A small two-circuit switch on top of a contactor reports its position; this lower part of its case carries the terminals, at 4,000 a year. Taking the middle of its seat on the contactor as datum, it locates on two posts at (0, ±10), 9 mm across at the foot, with 1° draft, 18.5 mm high and threaded M3. Four brass terminals have pads of 9.4 x 10.6 x 1.52 mm centred on (±10, ±21), with their faces at z = 21.5, where a lid closes over them, tongues 5 mm wide that reach in to y = ±5, and thread collars beneath at y = ±20.5, 4.5 mm across and 1.3 mm high. A 30 x 6 mm plunger moves 8 mm through the middle, carrying contact blades 20 x 6.6 mm at x = ±10, and has to be in place before this part goes on. The circuits may belong to different 230 V sources, and the air reaches about 60 °C.

Two live circuits in a warm, closed space call for a stiff, flame-retardant insulator: PA6-GF30 V0, injection moulded with mostly 0.5° draft.

The part is a box open below, with 2 mm walls and a 3 mm deck. Beds 1.52 mm deep sink the terminals flush, so the lid traps them without screws of its own. Holes of 4.8 mm clear their collars.

The plunger stands ready with its blades on, so the deck has a 30.5 x 6.5 mm slot and two openings of 7.6 x 21.6 mm. The body drops over the lot.

Collars 3 mm high fit round the tops of the posts and locate the deck, while 3.2 mm holes pass the fixing screws. Ribs 7 mm high hang between the two circuits' terminals and lengthen the path between them under the deck.

CAD program (CadQuery, mm):

```python
"""Auxiliary body."""

import cadquery as cq

DRAFT, FINE_DRAFT, RIB_ROOT, NOTCH_R = 1, 0.5, 0.7, 0.8  # degrees, in the bores for the posts and on all else; radii of the fillets
RIB_H = 7
TAG_T = 1.52
TAG_COLLAR_HOLE = 4.8
PLAY = 0.25
AUX_W = 35
AUX_L = 56
AUX_WALL = 2
AUX_DECK = 21.5
AUX_DECK_T = 3
AUX_POLE_X = 10
AUX_SCREW_Y = 20.5
AUX_POST_Y = 10
AUX_POST_D = 9
AUX_POSTS, AUX_POLES = [(0, -AUX_POST_Y), (0, AUX_POST_Y)], [(-AUX_POLE_X, 0), (AUX_POLE_X, 0)]
AUX_COLLAR_H = 3
AUX_RIB_T = 1.4
AUX_RIB_Y = 22.5
AUX_RIB_L = 9.6
AUX_HOLE = 3.2
PAD_W = 9.4
PAD_L = 10.6
PAD_Y = 21
BLADE_L = 20
BLADE_EARS = 6.6
PLUNGER_W = 30
PLUNGER_T = 6
SIDES = (-1, 1)


def level(z):
    return cq.Workplane("XY", origin=(0, 0, z))


def corners(x, y):
    return [(i * x, j * y) for i in SIDES for j in SIDES]


def rounded(w, h, r, spots=((0, 0),)):
    return cq.Sketch().push(list(spots)).rect(w, h).reset().vertices().fillet(r).reset()


def auxiliary_plan(inset=0):
    return rounded(AUX_W - 2 * inset, AUX_L - 2 * inset, 3 - inset)


under, deck = AUX_DECK - AUX_DECK_T, AUX_DECK

body = level(0).placeSketch(auxiliary_plan()).extrude(AUX_DECK, taper=FINE_DRAFT)
body = body.cut(level(0).placeSketch(auxiliary_plan(AUX_WALL)).extrude(under, taper=FINE_DRAFT))

# collars round the contactor's two posts
body = body.union(
    level(under).pushPoints(AUX_POSTS).circle((AUX_POST_D + 2.6) / 2).extrude(-AUX_COLLAR_H, taper=FINE_DRAFT)
)

# between the two circuits' screws
ribs = rounded(AUX_RIB_T, AUX_RIB_L, 0.5, [(0, s * AUX_RIB_Y) for s in SIDES])
body = body.union(level(under).placeSketch(ribs).extrude(-RIB_H, taper=FINE_DRAFT))

# the upright corners where the ribs meet the end walls, then everything that stands on the deck's underside
body = (
    body.edges()
    .filter(lambda e: abs(e.Center().z - (under - RIB_H / 2)) < 0.01 and abs(e.Center().y) > AUX_L / 2 - AUX_WALL - 1)
    .fillet(NOTCH_R)
)
body = body.edges().filter(lambda e: abs(e.Center().z - under) < 0.01).fillet(RIB_ROOT)

body = body.cut(
    level(under - AUX_COLLAR_H)
    .pushPoints(AUX_POSTS)
    .circle((AUX_POST_D - 0.3) / 2)
    .extrude(AUX_COLLAR_H, taper=DRAFT)
)
body = body.cut(level(deck).pushPoints(AUX_POSTS).circle(AUX_HOLE / 2).extrude(-AUX_DECK_T, taper=FINE_DRAFT))

# beds of the terminals
pads = rounded(PAD_W + 0.3, PAD_L + 0.3, 1, corners(AUX_POLE_X, PAD_Y))
body = body.cut(level(deck).placeSketch(pads).extrude(-TAG_T, taper=FINE_DRAFT))
body = body.cut(
    level(deck).pushPoints(AUX_POLES).rect(BLADE_EARS + 1, 2 * PAD_Y).extrude(-TAG_T, taper=FINE_DRAFT)
)

body = body.cut(
    level(deck)
    .pushPoints(corners(AUX_POLE_X, AUX_SCREW_Y))
    .circle(TAG_COLLAR_HOLE / 2)
    .extrude(-AUX_DECK_T, taper=FINE_DRAFT)
)
body = body.cut(
    level(deck).pushPoints(AUX_POLES).rect(BLADE_EARS + 1, BLADE_L + 1.6).extrude(-AUX_DECK_T, taper=FINE_DRAFT)
)
body = body.cut(
    level(deck).rect(PLUNGER_W + 2 * PLAY, PLUNGER_T + 2 * PLAY).extrude(-AUX_DECK_T - 1, taper=FINE_DRAFT)
)

result = body
```
